- Operator's panel across the front of a glue robot. Datum: x from the middle, y 0 at the base's front end, z from the bench.
- A cross member, 10 thick, fills its rear opening from z 28 to 135. The top is flush with a deck at z 138.
- End cheeks at x ±225 are held by M3 screws at y -16, z 130.5 and y -49, z 95.
- Three 22 mm push buttons at x 46, 86 and 176 and a stop at x 131 must face a standing operator. Their bodies lean back through a window at z 64 to 108.
- A mains rocker (28.5 x 22 opening) sits at x 121, z 41.
- A 9-pin D-sub sits at x -119, z 39, with screws 25 apart and 4.8 posts. Mated flanges must stand 6.3 apart.
- An earth stud needs a 4 mm hole in the floor at x 68, y -24.
- It may reach 65 forward. 300 a year.

The shape is the same along its 450 mm, so it is a 3 mm wall extruded in 6063-T6. Two solid ports in the corners of the profile take the cheek screws, which saves welded or riveted brackets.

The controls sit on a slope that drops 40 mm over 38 mm. It faces up towards the operator and aims the switch bodies back and down through the window. The four holes are 22.3 mm. The panel reaches 56 mm forward, and its lower face is set back to 41 mm, so the rocker and socket sit under the overhang.

A 3 mm wall would hold the D-sub flanges 3 + 4.8 = 7.8 mm apart. A milled recess of 35 x 13 mm leaves 1.5 mm there, which gives the 6.3 mm required. The stud's hole keeps sharp edges for clinching.

CAD program (build123d, mm):

```python
"""Console."""

from collections import namedtuple
from build123d import *

BASE_W = 460
DECK_Z = 138
FOOT_H = 25
CHEEK_T = 5
CONSOLE_WALL = 3
CONSOLE = [(0, DECK_Z), (-18, DECK_Z), (-56, 98), (-56, 65), (-41, 56), (-41, FOOT_H), (0, FOOT_H)]  # its outside, y and z
CONSOLE_L = BASE_W - 2 * CHEEK_T
CONSOLE_PORTS, PORT_BOSS = ((-16, 130.5), (-49, 95)), 10
BUTTONS_X, STOP_X, PANEL_HOLE = (46, 86, 176), 131, 22.3
ROCKER_AT, ROCKER_CUT = (121, 41), (28.5, 22)
DSUB_AT, DSUB_CUT, DSUB_PITCH = (-119, 39), (19.5, 11), 25  # D-sub, shell size E
DSUB_RECESS = (35, 13)
DSUB_PANEL = 1.5
CUT_R = 1.5  # corners of the console's cut-outs
CONSOLE_EARTH_AT = (68, -24)
UP = (0, 0, 1)
RIGHT = (1, 0, 0)
FRONT = (0, -1, 0)
REAR = (0, 1, 0)
BOTH, CUT = (-1, 1), Mode.SUBTRACT
COARSE = {3: 0.5, 4: 0.7, 5: 0.8, 6: 1}
Holes = namedtuple("Holes", "at along d depth through thread pitch thread_depth head head_depth sink fit", defaults=(True, 0, 0, 0, 0, 0, 0, False))


def plain(d, at, along, depth):
    return Holes(at, along, d, depth)


def clinch_seats(d, at, along, depth):
    """A clinch part needs its hole's edge sharp."""
    return Holes(at, along, d, depth, fit=True)


def tapped(size, at, along, depth, through=False, pitch=None):
    """A blind one is drilled three pitches deeper than its thread."""
    pitch = pitch or COARSE[size]
    return Holes(at, along, size - pitch, depth if through else depth + 3 * pitch, through, size, pitch, depth)


def rods(d, at, along, length, mode=Mode.ADD):
    """Cylinders that start at the given points."""
    with Locations(*[Plane(p, z_dir=along).location for p in at]):
        Cylinder(d / 2, length, align=(Align.CENTER, Align.CENTER, Align.MIN), mode=mode)


def drill(table):
    for h in table:
        rods(h.d, h.at, h.along, h.depth, CUT)
        if h.thread:
            rods(h.thread, h.at, h.along, h.thread_depth, CUT)
        if h.head:
            rods(h.head, h.at, h.along, h.head_depth, CUT)
        if h.sink:
            with Locations(*[Plane(p, z_dir=h.along).location for p in h.at]):
                Cone(h.sink / 2, 0, h.sink / 2, align=(Align.CENTER, Align.CENTER, Align.MIN), mode=CUT)


def patch(x, y, mode=Mode.ADD, r=0):
    """A rectangle between two pairs of limits, in a sketch."""
    with Locations((sum(x) / 2, sum(y) / 2)):
        size = abs(x[1] - x[0]), abs(y[1] - y[0])
        RectangleRounded(*size, r, mode=mode) if r else Rectangle(*size, mode=mode)


def outline(points, mode=Mode.ADD):
    """A polygon in a sketch, whichever way round its points run."""
    area = sum(a[0] * b[1] - a[1] * b[0] for a, b in zip(points, points[1:] + points[:1]))
    Polygon(*(points if area > 0 else points[::-1]), align=None, mode=mode)


def beside(path, t):
    """The open polyline that runs t to the left of the given one."""
    left = [Vector(a[1] - b[1], b[0] - a[0]).normalized() for a, b in zip(path, path[1:])]
    steps = [(a + b) / (1 + a.dot(b)) * t for a, b in zip(left[:1] + left, left + left[-1:])]
    return [(p[0] + s.X, p[1] + s.Y) for p, s in zip(path, steps)]


def span(size, middle=0):
    return middle - size / 2, middle + size / 2


SLOPE_MIDDLE = [(a + b) / 2 for a, b in zip(CONSOLE[1], CONSOLE[2])]
SLOPE = Plane((0, *SLOPE_MIDDLE), RIGHT, (0, CONSOLE[2][1] - CONSOLE[1][1], CONSOLE[1][0] - CONSOLE[2][0]))
LOWER_FACE = Plane((0, CONSOLE[4][0], 0), RIGHT, FRONT)
DSUB_SCREWS = [(DSUB_AT[0] + i * DSUB_PITCH / 2, DSUB_AT[1]) for i in BOTH]
CONSOLE_HOLES = [plain(PANEL_HOLE, [(x, *SLOPE_MIDDLE) for x in (*BUTTONS_X, STOP_X)], tuple(-SLOPE.z_dir), CONSOLE_WALL),
                 plain(3.2, [(x, CONSOLE[4][0], z) for x, z in DSUB_SCREWS], REAR, CONSOLE_WALL),
                 *[tapped(3, [(i * CONSOLE_L / 2, y, z) for y, z in CONSOLE_PORTS], (-i, 0, 0), 9) for i in BOTH],
                 clinch_seats(4, [(*CONSOLE_EARTH_AT, FOOT_H)], UP, CONSOLE_WALL)]


def console_section():
    with BuildSketch(Plane.YZ) as section:
        outline(CONSOLE + beside(CONSOLE, CONSOLE_WALL)[::-1])
        for y, z in CONSOLE_PORTS:
            patch(span(PORT_BOSS, y), span(PORT_BOSS, z))
        outline(CONSOLE, Mode.INTERSECT)
    return section.sketch


def console_cutouts():
    with BuildSketch(LOWER_FACE) as cutouts:
        for at, size in ((ROCKER_AT, ROCKER_CUT), (DSUB_AT, DSUB_CUT)):
            with Locations(at):
                RectangleRounded(*size, CUT_R)
    return cutouts.sketch


def console_recess():
    with BuildSketch(LOWER_FACE) as recess, Locations(DSUB_AT):
        RectangleRounded(*DSUB_RECESS, 4.5)
    return recess.sketch


with BuildPart() as console:
    extrude(console_section(), CONSOLE_L / 2, both=True)
    extrude(console_cutouts(), CONSOLE_WALL, REAR, mode=CUT)
    extrude(console_recess(), CONSOLE_WALL - DSUB_PANEL, REAR, mode=CUT)
    drill(CONSOLE_HOLES)

result = console.part
```
